An optical encoder disc has to turn with a motor shaft, true and always at the same angle. This hub joins the two. Positions are z from the motor's flange, negative to the rear.

- Shaft stub: 8.99 mm diameter, from z = −95.3 to its end at −100, with an M3 thread in the end.
- A 2 mm spring pin (ISO 8752) stands out of the stub on one side at z = −97.6 and sets the angle.
- Glass disc: 13.04 mm bore, 26 mm outside, 0.5 mm thick; its front face belongs at z = −101. It is read at 10.7 mm radius by two opposite heads, whose mean cancels eccentricity.
- A screw with a 9 mm hexagon head carries a magnet behind the hub; its seat belongs at z = −101.7. Don't disturb the magnet's field.
- The hub turns inside a 26 mm hole ahead of z = −99.
- Speed to 6,000 rpm. Make 20,000 a year.

Running true is the main demand, so the hub is turned from 6061-T6 bar with its bore and disc seat cut in one chucking. Aluminium also leaves the magnet's field alone.

The 9 mm bore has 0.01 mm of play on the stub, and the disc 0.04 mm on its neck. The disc can sit 0.025 mm off centre, which is 0.025 / 10.7 = 0.0023 rad at the track; the two heads average that out.

A 1.7 mm web rests on the stub's end and carries the screw's head at z = −101.7, with a 3.4 mm hole for the M3. The disc slips over a 13 mm neck and is glued to a 22 mm flange, 1.2 mm thick. The flange reaches 11 mm radius, so it backs the disc out to the reading radius.

The sleeve covers 4.2 mm of the stub and stops 0.5 mm short of its shoulder, so only the web sets the height. A slot 2.1 mm wide, open at the front, slides over a solid 2 mm dowel and leaves 0.3 mm beyond it. On the spring pin that the shaft has now, it jams: that measures 2.3 to 2.4 mm before it is pressed in, and the end outside its hole springs open again, to as much as 0.3 mm more than the slot. So the shaft's designer is asked to put a solid dowel (m6, 2.002 to 2.008 mm) in the spring pin's place, pressed into a hole reamed to 1.990 to 2.000 mm, in which it is always tight. The slot then has at least 0.09 mm of play over it. No hubs are to be made before the shaft's pin is changed.

The model, in build123d:

```python
"""Encoder hub."""

from build123d import *

CLEAR = {2: 2.4, 2.5: 2.9, 3: 3.4}
DOWEL_D, DOWEL_PLAY = 2, 0.1  # the solid m6 dowel asked for as the shaft's pin, and the slot's play over it
STUB_D = 9
STUB_Z = -100
HUB_PIN_Z = -97.6
HUB_D, HUB_FLANGE_D, HUB_FLANGE_T, HUB_DEPTH, HUB_WEB = 13, 22, 1.2, 4.2, 1.7
DISC_Z = -101
HUB_END_Z = STUB_Z - HUB_WEB


def outline(points, plane=Plane.XY):
    """A polygon; a third number rounds that corner."""
    area = sum(a[0] * b[1] - b[0] * a[1] for a, b in zip(points, [*points[1:], points[0]]))
    with BuildSketch() as sketch:
        Polygon(*[p[:2] for p in (points if area > 0 else points[::-1])], align=None)
        for p in points:
            if len(p) > 2:
                fillet(sketch.vertices().sort_by_distance((*p[:2], 0))[0], p[2])
    return plane * sketch.sketch


def half_section(points):
    """Points (radius, z) of a round piece, to be revolved about z."""
    return outline(points, Plane.XZ)


HUB_SLOT_W, HUB_SLOT_Z = DOWEL_D + DOWEL_PLAY, HUB_PIN_Z - DOWEL_D / 2 - 0.3

with BuildPart() as hub:
    revolve(half_section([
        (STUB_D / 2 + 0.3, STUB_Z + HUB_DEPTH), (HUB_D / 2, STUB_Z + HUB_DEPTH), (HUB_D / 2, DISC_Z + HUB_FLANGE_T), (HUB_FLANGE_D / 2, DISC_Z + HUB_FLANGE_T),
        (HUB_FLANGE_D / 2, DISC_Z), (HUB_D / 2, DISC_Z), (HUB_D / 2, HUB_END_Z),
        (CLEAR[3] / 2, HUB_END_Z), (CLEAR[3] / 2, STUB_Z), (STUB_D / 2, STUB_Z), (STUB_D / 2, STUB_Z + HUB_DEPTH - 0.3)]), Axis.Z)
    with Locations((0, 0, HUB_SLOT_Z)):  # for the shaft's pin
        Box(HUB_SLOT_W, HUB_D, HUB_DEPTH, align=(Align.CENTER, Align.MIN, Align.MIN), mode=Mode.SUBTRACT)

result = hub.part
```
